Background: a robotic mower's cutting motor moves 70 mm up and down through an opening in a sealed chassis. This part carries the motor and is guided on two rods. Datum: the motor's axis, at its front face; y aft, z up.

- Motor: 57 mm across, 62 mm long, 0.75 kg, with a 25 mm pilot 3 mm high and four M4 threads on a 38 mm circle.
- Rods: 8 mm, at (±48, 65), with up to 0.5 mm of error in their distance. Fixed stops meet the guides at z = 71 and z = 105.
- Lead screw Tr8 at (0, 83); its flanged nut has two M3 threads at x = ±8.
- A bellows 70 mm clear inside surrounds the motor's housing. Its lip, 1.4 mm thick with a 52 mm bore, is clamped from below by a 66 mm plate. Four M4 screw ends stand 0.4 mm out of this plate, on the 38 mm circle, midway between the motor's screws.
- The bellows' ring, 130 mm across, holds its upper rim. With the cup at its lowest, the ring's top is at z = 92.5. Its six screws, at (0, ±60) and (±52, ±30), are driven from above with the cup in place.
- A bridge joins the rods' upper ends. With the cup at its highest, its underside is at z = 111, behind y = 55.
- A 10 x 4 mm magnet at (0, 44), facing up at z = 115.
- The lift motor fills the room behind y = 98.
- Loads: 250 N at the nut; 118 N upward, 108 mm off the axis.
- Wet grass below. 20,000 a year.

The off-axis load tries to tip the cup on its rods, so the path from cup to guides must be stiff. I mould all of it as one piece in glass-filled PA6, which keeps its strength beside a warm motor.

A 3 mm plate joins cup, guides and nut. Two beams run from the cup to each guide, 2.8 mm thick, reaching 8.5 mm below the plate and up to 10 mm above it.

The left guide has 10 mm seats for two bushes at the ends of its 34 mm, as far apart as the stops allow. The right one is a slot, 9.6 x 8.2 mm, which takes 0.8 mm of rod error either way. The nut lifts off the rods' line, so both guides need PTFE grease: a dry cup binds.

The cup's wall is 3 mm and its floor 4 mm. A groove 1.15 mm deep round the pilot takes a 1.5 mm O-ring under the motor. Below, a 1.1 mm step squeezes the bellows' 1.4 mm lip by a fifth once the plate is tight.

CAD program (FreeCAD, mm):

```python
"""Motor cup. The motor's axis is at x = y = 0, but its front face, the brief's datum, is at z = 37.
ROD, SPINDLE_Y and HEIGHT_MAGNET_Y count y from a line 155 mm (CUT_Y) ahead of that axis."""

import math
import FreeCAD as App
import Part
from FreeCAD import Vector

UP = Vector(0, 0, 1)
DOWN = Vector(0, 0, -1)
DRAFT = 0.7
MAGNET, MAGNET_BOSS = (10, 4), 13
CUT_Y = 155
PLATE_Z = 30
PLATE = (66, 3)
CUP_Z, CUP_TOP, CUTTER_BOLT_R = PLATE_Z + PLATE[1], 142, 19
RING_SCREW_R = 60
ROD = (48, 220)
SPINDLE_Y = 238
HEIGHT_MAGNET_Y = 199
CUTTER_SEAL = (45, 1.5)
SEAL_DEPTH = 1.15  # of the O-ring's groove


def level(z, half):
    """A closed outline at one height from its left half, corner by corner: (x, y, blend)."""
    return [(x, y, z, r) for x, y, r in half] + [(-x, y, z, r) for x, y, r in reversed(half)]


def blend(a, p, b, length):
    """Where the blend of the corner p leaves its two sides."""
    return [p + (q - p) * min(length / (q - p).Length, 0.48) for q in (a, b)]


def outline(ring):
    """A wire of straights and arcs, from corners (x, y, z, blend)."""
    points = [Vector(*c[:3]) for c in ring]
    ends = [blend(points[j - 1], p, points[(j + 1) % len(points)], ring[j][3]) for j, p in enumerate(points)]
    edges = []
    for j, p in enumerate(points):
        a, b = ends[j]
        if ring[j][3]:
            curve = Part.BezierCurve()
            curve.setPoles([a, p, b])
            edges.append(curve.toShape())
        edges.append(Part.makeLine(b, ends[(j + 1) % len(points)][0]))
    return Part.Wire(edges)


def grown(ring, by, shift):
    """A flat ring, counterclockwise from above, wider all round and shifted."""
    points, out = [Vector(*c[:3]) for c in ring], []
    for j, p in enumerate(points):
        m = (p - points[j - 1]).normalize().cross(UP)
        n = (points[(j + 1) % len(points)] - p).normalize().cross(UP)
        reach = by / (1 + m.dot(n))
        r = ring[j][3] and max(ring[j][3] + reach * m.cross(n).dot(UP), 0.5)
        out.append((*(p + (m + n) * reach + shift), r))
    return out


def flared(ring, height, angle=1.0):
    """A flat ring drawn along z, widening by its draft."""
    top = grown(ring, abs(height) * math.tan(math.radians(angle)), Vector(0, 0, height))
    return Part.makeLoft([outline(ring), outline(top)], True, True)


def peg(at, way, d, length, draft=DRAFT):
    """A round boss or core pin, d across at its free end `at`, that widens along way."""
    return Part.makeCone(d / 2, d / 2 + length * math.tan(math.radians(draft)), length, Vector(*at), way)


def turned(profile):
    """A profile (r, z), revolved about z."""
    points = [Vector(r, 0, z) for r, z in profile]
    return Part.Face(Part.makePolygon(points + points[:1])).revolve(Vector(0, 0, 0), UP, 360)


def magnet_seat(at, depth):
    """The seat of a magnet, with room for its glue, and the cored hole behind it."""
    r, thick = MAGNET[0] / 2, MAGNET[1]
    seat = turned([(0, 0.5), (r + 0.1, 0.5), (r + 0.05, -thick), (r - 0.7, -thick),
                   (r - 0.7 - (depth - thick) / 80, -depth), (0, -depth)])
    return seat.translated(Vector(*at))


def rooted(shape, z, radius, way=UP):
    """A rib, boss or dome that rises along way from a face at height z, with its root rounded. It begins at that face."""
    ground = Part.makeBox(1200, 1200, 60, Vector(-600, -600, z - 60 if way.z > 0 else z))
    joined = ground.fuse(shape).Solids[0]
    root = [e for e in joined.Edges if abs(e.CenterOfMass.z - z) < 0.01 and e.Length < 600]
    return joined.makeFillet(radius, root).cut(ground)


def rod(at, d, length):
    return Part.makeCylinder(d / 2, length, Vector(*at))


def around(shape, count, start=0.0):
    return [shape.rotated(Vector(0, 0, 0), UP, start + 360 / count * k) for k in range(count)]


def rib(a, b, z0, z1, thick=2.0):
    """A rib from a to b in plan, with its root at z0."""
    a, b = Vector(*a, z0), Vector(*b, z0)
    side = (b - a).normalize().cross(UP) * (thick / 2)
    return flared([(*p, 0) for p in (a + side, b + side, b - side, a - side)], z1 - z0, -0.55)


def slot(at, z, length, width):
    """The outline of a slot along x, by its overall sizes."""
    c, r = (length - width) / 2, width / 2
    p = [Vector(at[0] + u, at[1] + v, z) for u, v in ((c, -r), (c + r, 0), (c, r), (-c, r), (-c - r, 0), (-c, -r))]
    return Part.Wire([Part.Arc(p[0], p[1], p[2]).toShape(), Part.makeLine(p[2], p[3]),
                      Part.Arc(p[3], p[4], p[5]).toShape(), Part.makeLine(p[5], p[0])])


ROD_AT, NUT_AT, NUT_SCREW = (ROD[0], ROD[1] - CUT_Y), SPINDLE_Y - CUT_Y, 8
BUSH_Z, MAGNET_TOP = CUP_TOP - 34, CUP_TOP + 10
CUP_CORNER, RIB_ROOT, FLOOR_CORNER = 1.5, 0.8, 1  # radii where cup and guides meet the plate, where ribs do, and beside the motor's face
BUSH_SEAT, ROD_SLOT, SLOT_Z = 5, (9.6, 8.2), (BUSH_Z + CUP_TOP) / 2  # the left rod leads, in two pressed bushes; the right one runs in a slot, which takes up 0.8 of error in their distance

x, y = ROD_AT
under, magnet, seal = CUP_TOP - 3, HEIGHT_MAGNET_Y - CUT_Y, CUTTER_SEAL[0] / 2
# two beams lead from the cup to each guide, as deep as the bellows' ring below and the bridge above allow
beams = [((s * u0, v0), (s * u1, v1)) for s in (1, -1) for u0, v0, u1, v1 in ((33, -4, x - 1, y - 7), (19, 26, x - 4.5, y - 6))]
side = [Vector(-60, v, CUP_TOP + h) for v, h in ((-6, -2), (-4, 0.5), (16, 10), (y - 20, 10), (y - 11, 5), (y, 5), (y, -2))]
crest = Part.Face(Part.makePolygon(side + side[:1])).extrude(Vector(120, 0, 0))

cup = flared(level(CUP_TOP, [(36, -36, 22), (40, 12, 10), (x + 11, y - 5, 6), (x + 8, y + 11, 6), (12, NUT_AT + 13, 6)]), -3, -1)
dome = turned([(0, CUP_Z), (25, CUP_Z), (25.4, CUP_Z + 1.1), (32.6, CUP_Z + 1.1), (33.9, under + 1), (0, under + 1)])
cup = cup.fuse(rooted(dome, under, CUP_CORNER, DOWN)).removeSplitter()
ribs = [((s * u0, v0), (s * u1, v1)) for s in (1, -1)
        for u0, v0, u1, v1 in ((9, 31, 14, NUT_AT + 6), (13, NUT_AT - 14, x - 5, y + 1))]
for shapes in (
    [rooted(peg((s * x, y, BUSH_Z), UP, 16, under - BUSH_Z + 1, 0.55), under, CUP_CORNER, DOWN) for s in (1, -1)],
    [rooted(rib(a, b, under + 1, under - 8.5, 2.8), under, RIB_ROOT, DOWN) for a, b in beams],
    [rooted(rib(a, b, CUP_TOP - 1, MAGNET_TOP + 1, 2.8), CUP_TOP, RIB_ROOT).common(crest) for a, b in beams],
    [rooted(rib(a, b, under + 1, under - 6, 2.6), under, RIB_ROOT, DOWN) for a, b in ribs],
    [rooted(peg((0, magnet, MAGNET_TOP), DOWN, MAGNET_BOSS, 11), CUP_TOP, RIB_ROOT)],
):
    cup = cup.multiFuse(shapes).removeSplitter()

bore = turned([(0, CUP_Z + 4), (29.6, CUP_Z + 4), (30.9, CUP_TOP + 1), (31.1, MAGNET_TOP + 2), (0, MAGNET_TOP + 2)])
bore = bore.makeFillet(FLOOR_CORNER, [e for e in bore.Edges if abs(e.CenterOfMass.z - CUP_Z - 4) < 0.01])
groove = turned([(seal - 0.1, -SEAL_DEPTH), (seal + 2, -SEAL_DEPTH), (seal + 2.05, 1), (seal - 0.15, 1)])
bushes = turned([(0, 0), (5.4, 0), (BUSH_SEAT, 0.6), (BUSH_SEAT, 8), (4.4, 8), (4.58, 26), (BUSH_SEAT, 26),
                 (BUSH_SEAT, 33.4), (5.4, 34), (0, 34)])
cup = cup.cut([
    bore,
    rod((0, 0, CUP_Z - 1), 25.2, 6),
    *around(rod((CUTTER_BOLT_R, 0, CUP_Z - 1), 4.5, 6), 4, 45),
    *around(rod((CUTTER_BOLT_R, 0, CUP_Z - 1), 5, 2.3), 4),
    rod((0, NUT_AT, under - 1), 9, 5),
    rod((0, RING_SCREW_R, under - 1), 9, 5),
    *[rod((s * NUT_SCREW, NUT_AT, under - 1), 3.4, 5) for s in (1, -1)],
    magnet_seat((0, magnet, MAGNET_TOP), 10),
    groove.translated(Vector(0, 0, CUP_Z + 4)),
    bushes.translated(Vector(x, y, BUSH_Z)),
]).removeSplitter()

reach = CUP_TOP - SLOT_Z + 0.5
wider = 2 * reach * math.tan(math.radians(0.55))
rod_slot = Part.makeLoft([slot((-x, y), SLOT_Z + h, ROD_SLOT[0] + w, ROD_SLOT[1] + w)
                          for h, w in ((-reach, wider), (0, 0), (reach, wider))], True, True)
cup = cup.cut(rod_slot).removeSplitter()

result = cup
Part.show(result)
```
